- Spindle of an optical encoder, driven directly by a motor shaft.
- Datum: the motor shaft's shoulder, where the spindle stops; distances run rearward.
- Motor stub: 5.98 mm across, 13 mm long, with a 5.6 mm neck 3.2 mm wide, centred at 2.5 mm, for the grip. The spindle must lock at any angle, and be released again from the side.
- Two bearings, bore 8 mm, with a 1 mm spacer, from 6 to 17 mm; inner rings 10.6 mm across.
- Code disc hub, bore 8.03 mm, bonded on from 17.4 to 21 mm.
- The encoder's mounting leaf passes over the front end through a 16.4 mm hole.
- 4500 rpm; torque is bearing drag, and about 0.09 N m when the unloaded motor starts at its 7.1 N m peak: its rotor, 7e-5 kg m², gains 100,000 rad/s each second, and disc, hub and spindle have 0.9e-6 kg m².
- The leaf lets the encoder follow the spindle's run-out and end play, but not turn. Only the disc's run-out in the encoder's own bearings goes straight into the signal.
- 30,000 a year.

Run-out decides the method: outside and bore must share an axis, or the encoder shakes on its leaf. The spindle is turned and reamed in one chucking, then its journal is ground on a mandrel in the bore. Stainless 303 cuts freely and does not rust beside the optics.

It is a sleeve 21 mm long with a 6 mm bore, so it slides over the stub and keeps the encoder short. The journal is 8.004 mm, a light press in the bearings, with 1 mm of wall. A 10 mm shoulder stops the first bearing without reaching past its inner ring.

The front collar is 14 mm across and 5 mm long, and passes the leaf's hole. Its 4 mm wall takes two M3 set screws, 90° apart and 2.5 mm from the end, over the stub's neck. Two screws at a right angle seat the bore against one side of the stub. With 0.02 mm of play, that puts the spindle 0.01 mm off centre; the encoder follows this on its leaf. Tightened to 0.5 N m, each screw presses with about 830 N; at a friction of 0.15 and a radius of 2.8 mm, the two hold 0.7 N m against the 0.09 N m of a hard start.

CAD program (build123d, mm):

```python
"""Encoder shaft."""

import math
from functools import cache
from build123d import *

FRONT_L, FRAME_L, REAR_L = 15, 90, 6
ENCODER_BEARING = (8, 16, 5, 10.6, 2.4)  # 688
RING_CHAMFER = 0.3
JOURNAL_TIGHT = 0.004
ENCODER_WAVE = (15.6, 12.8, 0.2, 1)
STUB_D = 6
COUPLING_D, COUPLING_L, SHOULDER_D, SHOULDER_L = 14, 5, 10, 1
SET_SCREW_ANGLES = (45, 135)
HOUSING_L = 10
SPACER_T = ENCODER_WAVE[3]  # between the inner rings; the wave washer between the outer rings preloads the pair back to back
SPINDLE_L = 2 * ENCODER_BEARING[2] + SPACER_T
DISC_T = 1
DISC_GAP = 0.2
DISC_HUB_T = 1.5
GAP_SHIM_T = 0.4  # chosen from 0.1 to 0.7 to set the disc's gap
DETECTOR_T = 1
ARRAY_T = 1
MASK_T = 0.3
REAR_Z = FRONT_L + FRAME_L
REAR_FACE_Z = REAR_Z + REAR_L
STUB_Z = REAR_FACE_Z + 2  # the encoder's shaft stops on this shoulder
HOUSING_Z = STUB_Z + COUPLING_L + SHOULDER_L
DETECTOR_Z = HOUSING_Z + HOUSING_L
DETECTOR_TOP_Z = DETECTOR_Z + DETECTOR_T
DISC_HUB_Z = HOUSING_Z + SPINDLE_L + GAP_SHIM_T
DISC_Z = DETECTOR_TOP_Z + ARRAY_T + MASK_T + DISC_GAP
DISC_HUB_L = DISC_Z + DISC_T + DISC_HUB_T - DISC_HUB_Z


def polar(radius, angle):
    return radius * math.cos(math.radians(angle)), radius * math.sin(math.radians(angle))


def half_section(points):
    """A closed outline of (radius, z), to revolve about the axis."""
    with BuildSketch(Plane.XZ) as sketch:
        with BuildLine():
            Polyline(*points, close=True)
        make_face()
    return sketch.sketch


ENCODER_SHAFT_L = DISC_HUB_Z + DISC_HUB_L - STUB_Z


@cache
def make_encoder_shaft():
    bore, collar, journal, step, c = STUB_D / 2, COUPLING_D / 2, (ENCODER_BEARING[0] + JOURNAL_TIGHT) / 2, COUPLING_L + SHOULDER_L, RING_CHAMFER
    with BuildPart() as shaft:
        revolve(half_section([(bore, c), (bore + c, 0), (collar - c, 0), (collar, c), (collar, COUPLING_L), (SHOULDER_D / 2, COUPLING_L), (SHOULDER_D / 2, step), (journal, step), (journal, ENCODER_SHAFT_L - c), (journal - c, ENCODER_SHAFT_L), (bore, ENCODER_SHAFT_L)]), Axis.Z)
        for angle in SET_SCREW_ANGLES:
            with BuildSketch(Plane((0, 0, COUPLING_L / 2), z_dir=(*polar(1, angle), 0))):
                Circle(3 / 2)
            extrude(amount=COUPLING_D, mode=Mode.SUBTRACT)
    return shaft.part


result = make_encoder_shaft()
```
